Behind the chamber of the waterjet cell stand two pairs of columns. Design the beam that joins the tops of each pair and carries the gantry's ways.

Take the middle of the beam's underside as datum, x to the right, z up. The columns are tubes, 200 mm along x and 120 front to back, centred at x = ±680. Three beams, each 120 wide, cross on top at z = 200: the ways at x = ±680 and the ball screw's beam at x = 0. The screw pushes front to back with up to 4,050 N, shared by both ties. The ties stand 540 mm apart, and the ways reach forward over the chamber: at mid-travel the gantry's centreline is 460 mm in front of the front tie's, and it moves 200 mm either way from there.

On top, the front tie holds the valve manifold and the rear one the pilot valves. Each has two M8 screws: at x = −445, 25 mm in front of the centreline, and at x = −235, 25 mm behind it. An air hose is tied to the rear tie's front face at x = −90, 290 and 670, z = 150. Keep to one part for both places, 40 a year.

The ways stand right over the columns, so the gantry's weight hardly bends this beam. But the gantry hangs out in front of both pairs. With its weight taken at its centreline, at the front end of its travel, it presses on the front tie with (660 + 540)/540 = 2.22 times that weight and pulls the rear tie up with 660/540 = 1.22 times. The tools hang in front of that centreline, so both loads are really somewhat higher. The welds above and below the rear tie must therefore hold a pull. The load that bends this beam most is the ball screw's thrust at mid-span, and it acts sideways.

I chose S235 tube, 120 wide, 200 high and 8 thick, sawn to 1,560 mm so that it ends flush with the columns' outer faces. The width equals theirs, which lets the walls line up for welding. Half the thrust, 2,025 N, bends it sideways by 2,025 · 1,360³/(48 · 210,000 · 11·10⁶) = 0.05 mm, even if its ends were free to turn.

The 8 mm wall also takes the M8 threads directly, with 8/1.25 = 6.4 turns. No nuts are needed inside the tube. Two such threads lie diagonally, 210 mm apart along the beam and 50 mm across it.

Three pairs of Ø8 holes in the front face, 20 mm apart, hold the hose's cable ties. Both ties get every hole, so they are interchangeable. Holes and threads are made in a jig before welding.

The part in build123d (millimetres):

```python
"""Column tie, centred on the origin: the brief's datum, on the underside, lies at z = -100."""

import math
from build123d import *

BEAM_W = 120
BEAM_H = 200
BEAM_WALL = 8
WAY_U = 680
MANIFOLD_U = -340
BEAM_TIE_US = (-90, 290, 670)
UP = (0, 0, 1)
RIGHT = (1, 0, 0)
FRONT = (0, -1, 0)
BACK = (0, 1, 0)
CUT = Mode.SUBTRACT
HERE = Location()
WAYS = {"X": RIGHT, "Y": BACK, "Z": UP}


def facing(point, way, across=None):
    """A place whose z points along way, and whose x along across."""
    return Plane(point, x_dir=across or (BACK if abs(way[0]) > 0.99 else RIGHT), z_dir=way).location


def within(frames, places):
    return [frame * place for frame in frames for place in places]


def way_of(place, way=UP):
    return [round(v, 5) + 0.0 for v in (place * Pos(*way)).position - place.position]


def sketch(axis, corners, level=0):
    """A face square to the axis, from corners (u, v) or (u, v, radius): X has y, z; Y has x, z; Z has x, y."""
    points = [Vector({"X": (level, *c[:2]), "Y": (c[0], level, c[1]), "Z": (*c[:2], level)}[axis]) for c in corners]
    turns = []
    for k, (corner, p) in enumerate(zip(corners, points)):
        if len(corner) < 3 or not corner[2]:
            turns.append((p,))
            continue
        a, b = (points[k - 1] - p).normalized(), (points[(k + 1) % len(points)] - p).normalized()
        half = math.acos(a.dot(b)) / 2
        reach = corner[2] / math.tan(half)
        turns.append((p + a * reach, p + (a + b).normalized() * (corner[2] / math.sin(half) - corner[2]), p + b * reach))
    edges = []
    for before, turn in zip(turns[-1:] + turns, turns):
        if (turn[0] - before[-1]).length > 1e-5:
            edges.append(Edge.make_line(before[-1], turn[0]))
        if len(turn) == 3:
            edges.append(Edge.make_three_point_arc(*turn))
    return Face(Wire(edges))


def prism(axis, corners, start, end, mode=Mode.ADD, at=HERE):
    extrude(at * sketch(axis, corners, start), end - start, dir=way_of(at, WAYS[axis]), mode=mode)


def drill(places, d, depth, start=0):
    """Holes that run down the z of each place, from start to depth under it. A tapped hole has its thread's diameter."""
    bit = Solid.make_cylinder(d / 2, depth - start, Plane((0, 0, -depth)))
    add([place * bit for place in places], mode=CUT)


def rect(w, h, r=0, u=0, v=0):
    return [(u + a * w / 2, v + b * h / 2, r) for a, b in ((-1, -1), (1, -1), (1, 1), (-1, 1))]


def box_tube(w, h, wall, start, end, axis="Z"):
    prism(axis, rect(w, h, 2 * wall), start, end)
    prism(axis, rect(w - 2 * wall, h - 2 * wall, wall), start, end, CUT)


TIE_SCREWS = [Pos(s * 105, s * 25) for s in (-1, 1)]  # the front tie carries the manifold, the rear one the valve terminal


def beam(length, axis):
    with BuildPart() as part:
        box_tube(BEAM_W, BEAM_H, BEAM_WALL, -length / 2, length / 2, axis)
    return part.part


def tie_holes(places, apart, t):
    drill(within(places, [Pos(0, s * apart / 2) for s in (-1, 1)]), 8, t)


with BuildPart() as part:
    add(beam(2 * WAY_U + BEAM_H, "X"))
    drill(within([Pos(MANIFOLD_U, 0, BEAM_H / 2)], TIE_SCREWS), 8, BEAM_WALL)
    tie_holes([facing((u, -BEAM_W / 2, BEAM_H / 4), FRONT) for u in BEAM_TIE_US], 20, BEAM_WALL)

result = part.part
```
